The centre frame of a spraying drone is a pair of 2 mm plates, held 48 mm apart. Between the arm clamps the plates need small distance pieces, which also take the fixings of the covers and lid.

- Gap between the plates' inner faces: 48 mm.
- The plates have 3.4 mm holes, in line with each other.
- M3 fixings come from both sides. From below, 6 mm of thread reaches past the plate. From above it is 4 mm at some places and 8 mm at others.
- The same piece must serve at all places, either way up.
- Plugs and leads pass close by: stay within 16 mm diameter.
- The arm clamps carry the flight loads. These pieces see screw tension and vibration.
- The space is closed, but may get damp.

Each aircraft takes eight, so 3,200 are made a year.

This is a distance piece with a thread at each end, so I turn it from 6061-T6 bar. Its length is the gap itself, 48 mm, faced at both ends so that the plates stay parallel.

A diameter of 7 mm leaves 2 mm of metal round the M3 thread. It also gives a shoulder that the 3.4 mm holes can't swallow, and is less than half of the free width, so the leads pass easily.

Each end is threaded 9 mm deep. The longest fixing enters by 8 mm, so it clamps before it reaches the bottom. Both ends are alike, which means that the assembler can't fit a post upside down. The middle 30 mm stays solid.

A 0.4 mm chamfer at each end takes off the burr, which would otherwise hold the plate off its seat.

CAD program (build123d, mm):

```python
"""Spacer post."""

from build123d import *

PLATE_GAP = 48
POST_D, POST_THREAD = 7, 9
UP = (Align.CENTER, Align.CENTER, Align.MIN)
DOWN = (Align.CENTER, Align.CENTER, Align.MAX)

with BuildPart() as part:
    Cylinder(POST_D / 2, PLATE_GAP, align=UP)
    chamfer(part.edges().filter_by(GeomType.CIRCLE), 0.4)
    Cylinder(3 / 2, POST_THREAD, align=UP, mode=Mode.SUBTRACT)
    with Locations((0, 0, PLATE_GAP)):
        Cylinder(3 / 2, POST_THREAD, align=DOWN, mode=Mode.SUBTRACT)

result = part.part
```
